- Holds the outer end of a robot's right knee axle under the thigh.
- Datum: knee axis at the leg's middle plane; x outward, y back, z up.
- Axle: 20 mm, ending at x = 39.7. A cap screwed to its end must clamp this part against a spacer and shim at x = 32.
- Thigh frame: faces at x = 32, with M6 threads at (y, z) = (−3, 209), (11, 209) and (15, 74.5), and a hole for an 8 mm pin at (15, 61.5).
- Load: the knee's link puts 9.8 kN on the axle close to this side; 8.4 kN of it arrives here, along the leg, in both directions.
- Room: out to x = 45, under a cover.
- 100 a year.

The 8.4 kN should leave this plate as soon as possible. The 8 mm pin takes it only 61.5 mm above the axle, in shear at 8,400 / 50 = 168 MPa, so the screws needn't hold it by friction. That load reverses, and a soft pin (ISO 2338, some 500 MPa in tension) would tire at about 0.25 × 500 = 125 MPa: the pin must be a hardened one, ISO 8734, 8 × 20. The pin is 15 mm behind the axle, which leaves a turning moment of 126 N m. The two top screws, about 148 mm higher, hold that with some 850 N.

Above the pin the plate only steadies the joint, so a long window saves weight there. Below it the plate stays solid.

It is 8 mm thick and so stands 0.3 mm past the axle's end: the cap clamps the plate and not the axle. The M6 heads are sunk 4.5 mm deep and stand out by 1.5. 7075 aluminium, milled in two set-ups and anodised; it has the same thickness all over apart from the counterbores.

The model, in CadQuery:

```python
"""Right outer fork. Origin on the hip yaw seam, 300 mm above the knee axis; x points inward, so the plate lies at x = -40 to -32."""

import math
import cadquery as cq

THIGH = 300  # from the knee to the hip yaw seam
PLAY = 0.04  # on the diameter of pilots, bonded seats and the holes that slide over dowels
CLEARANCE = 6.6
COUNTERBORE = 11


def polar(r, angle):
    return r * math.cos(angle), r * math.sin(angle)


def hull(plane, *circles):
    """A wire like a belt laid anticlockwise round circles (u, v, radius)."""
    runs = []
    for (u0, v0, r0), (u1, v1, r1) in zip(circles, [*circles[1:], circles[0]]):
        angle = math.atan2(v1 - v0, u1 - u0) - math.acos((r0 - r1) / math.hypot(u1 - u0, v1 - v0))
        (du0, dv0), (du1, dv1) = polar(r0, angle), polar(r1, angle)
        runs.append(((u0 + du0, v0 + dv0), (u1 + du1, v1 + dv1)))
    belt = plane.moveTo(*runs[0][0])
    for (start, end), following in zip(runs, [*runs[1:], runs[0]]):
        belt = belt.lineTo(*end).tangentArcPoint(following[0], relative=False)
    return belt.close()


KNEE_BEARING = (20, 42, 15)  # 32004, a pair back to back
FORK_IN = 32
FORK_T = 8
OUTER_FORK_BOLTS = [(-3, -91), (11, -91), (15, -225.5)]
BOLT_GRIP = 3.5
FORK_PIN, FORK_PIN_AT = (8, 20), (15, -238.5)  # takes the link's pull from the outer fork

# The plate's outer face, with y and z as its axes
outside = cq.Workplane("YZ", origin=(-FORK_IN - FORK_T, 0, 0))

result = (
    hull(outside, (0, -THIGH, 21), (13, -236, 12), (11, -93, 9.5), (-3, -93, 9.5), (-12, -232, 12))
    .extrude(FORK_T)
    .cut(hull(outside, (0, -205, 12), (3, -116, 9)).extrude(FORK_T))
    .cut(outside.center(0, -THIGH).circle((KNEE_BEARING[0] + PLAY) / 2).extrude(FORK_T))
    .cut(outside.pushPoints(OUTER_FORK_BOLTS).circle(CLEARANCE / 2).extrude(FORK_T))
    .cut(outside.pushPoints(OUTER_FORK_BOLTS).circle(COUNTERBORE / 2).extrude(FORK_T - BOLT_GRIP))
    .cut(outside.center(*FORK_PIN_AT).circle(FORK_PIN[0] / 2).extrude(FORK_T))
)
```
